To take the forearm off our robot, the fitter has to part four small plug pairs inside the elbow box. They need a fixed place, side by side, where each can be pushed together and pulled apart by hand; allow 50 N. Two plugs latch in windows 7.3 wide × 10.3 high, two in windows 6.9 × 11.4, one of each kind to an axis. The casting offers two bosses with M3 threads, 68 mm apart on a level line, facing the open rear of the box. The roof is 6 mm above that line, and a bar for cable ties runs across 22 mm below it.  The box is closed and dry. We build 1,500 robots a year, with one set of plugs each.

Two bosses in one plane and four latching windows call for a flat strip. I cut it by laser from 2 mm mild steel and zinc it; no bend is needed.

The strip is 78 × 23 mm, reaching 5 mm above the screw line and 18 below, so it clears both roof and tie bar. The windows stand in one row 9 mm below the screws, 14 mm apart, the two kinds in turn so that each axis has its pair together. That leaves 6.9 mm of steel between windows.

A 50 N push at mid-span bends it with 50 × 68/4 = 850 N mm. Across one of the taller windows 11.6 mm of height is left, and the stress there is about 110 MPa, under half the steel's yield.

The part in OpenSCAD (millimetres):

```openscad
// Plug bracket, seen from the open rear of the box: x to the right, y up, its back on the bosses at z = 0. The screw line is at y = 157, the left screw at x = -26.

$fn = 96;

CLEAR_3 = 3.4;
THIN_PLATE = 2;
BRACKET_Z = 148;
BRACKET_SCREWS = [[-26, 157], [42, 157]];
BRACKET_PLUGS = [for (k = [0:3]) -13 + 14 * k];  // power and encoder of J5, then of J6
PLUG_WINDOW = [[7.3, 10.3], [6.9, 11.4]];  // power and encoder: Micro-Fit 2x3 and Nano-Fit 2x4 with panel ears

left = BRACKET_SCREWS[0][0];
right = BRACKET_SCREWS[1][0];
top = BRACKET_SCREWS[0][1];

// A rounded rectangle between two opposite corners.
module rounded(u0, u1, v0, v1, r) {
    offset(r = r)
        translate([u0 + r, v0 + r])
            square([u1 - u0 - 2 * r, v1 - v0 - 2 * r]);
}

module plug_window(size) {
    rounded(-size[0] / 2, size[0] / 2, -size[1] / 2, size[1] / 2, 0.3);
}

linear_extrude(height = THIN_PLATE)
    difference() {
        rounded(left - 5, right + 5, BRACKET_Z - 9, top + 5, 3);

        for (p = BRACKET_SCREWS)
            translate(p)
                circle(d = CLEAR_3);

        for (k = [0:len(BRACKET_PLUGS) - 1])
            translate([BRACKET_PLUGS[k], BRACKET_Z])
                plug_window(PLUG_WINDOW[k % 2]);
    }
```
